Between the two front legs of an armchair, a level rail keeps the feet from spreading under the sitter, which pulls on it with up to 210 N. The legs are about 41 mm square where it meets them and lean 9° outward toward the floor; their inner faces are 372 mm apart, and each has a 19 mm socket, the two floors lying 430 mm apart. One rail goes into each of 6,000 chairs a year, for indoor use.

With 210 N along it, even the slimmest section is barely stressed: 210 / 278 mm² is under 1 MPa. The joints matter more, so the ends are as thick as the sockets allow.

It is turned from straight-grained ash, 428 mm long, which leaves 1 mm for glue at each socket's floor. The ends are 18.8 mm thick with 1 mm chamfers, and 28 mm of each sits in its leg. They stay parallel for 32 mm, so the leaning face of the leg never meets the taper.

From there the rail thickens in a long, gentle curve to 27 mm at the middle, where a knock or a resting foot would bend it most. Both halves are the same, so it can go in either way round.

The model, in CadQuery:

```python
"""Front stretcher."""

from math import atan2, cos, sin, tan
import cadquery as cq

PLAY = 0.2  # glue line, off each tenon's diameter
LEAD = 1
STRETCHER_D, STRETCHER_MID_D, STRETCHER_R = 19, 29, 2500
STRETCHER_TENON = 32  # parallel length

length = 428
low_r = (STRETCHER_D - PLAY) / 2
mid_r, mid_z = STRETCHER_MID_D / 2, length / 2

# The two tapers meet at mid_r, rounded there by an arc of STRETCHER_R
slope = atan2(mid_r - low_r, mid_z - STRETCHER_TENON)
reach = STRETCHER_R * sin(slope)
arc_r = mid_r - reach * tan(slope)
crown_r = mid_r - STRETCHER_R * (1 / cos(slope) - 1)

result = (
    cq.Workplane("XZ")
    .moveTo(0, 0)
    .lineTo(low_r - LEAD, 0)
    .lineTo(low_r, LEAD)
    .lineTo(low_r, STRETCHER_TENON)
    .lineTo(arc_r, mid_z - reach)
    .threePointArc((crown_r, mid_z), (arc_r, mid_z + reach))
    .lineTo(low_r, length - STRETCHER_TENON)
    .lineTo(low_r, length - LEAD)
    .lineTo(low_r - LEAD, length)
    .lineTo(0, length)
    .close()
    .revolve(360, (0, 0, 0), (0, 1, 0))
)
```
